A start key on a belt-worn device is a tongue cut in the lid, 16.5 mm long and 8 mm wide, with an open slit of 0.8 mm round its tip and both sides. Drips must not enter by that slit, yet a weak thumb must still move the key 0.65 mm at 12.5 mm from its root. The cover lies in a recess 21.9 x 14.2 mm and 0.6 mm deep, with 3.1 mm corners, and must not stand out of it. The device is wiped often; 50 covers a year.

The cover has to stretch across the slit without stiffening the key, so it is soft EPDM sheet, 0.5 mm thick. It lies 0.1 mm below the lid's surface. I expect it to add less than 1 N to the press; that is to be tested.

It is a plain rectangle of 21.3 × 13.6 mm with 2.8 mm corners, laser-cut from sheet. This leaves 0.3 mm all round in the recess, and a 2 mm land beyond the slit. Only that border is sticky. Glue on the tongue or across the slit would tie the key to the lid.

The model, in build123d:

```python
"""Key overlay."""

from build123d import *

KEY_L = 16.5
KEY_W = 8
KEY_SLIT = 0.8
OVERLAY_T, OVERLAY_LAND = 0.5, 2  # a soft rubber skin over the key's slit, stuck down by its border only; it adds under 1 N to the key
OVERLAY = (KEY_L + KEY_SLIT + 2 * OVERLAY_LAND, KEY_W + 2 * (KEY_SLIT + OVERLAY_LAND), KEY_SLIT + OVERLAY_LAND)  # length, width, corner

with BuildPart() as overlay:
    with BuildSketch():
        RectangleRounded(*OVERLAY)
    extrude(amount=OVERLAY_T)

result = overlay.part
```
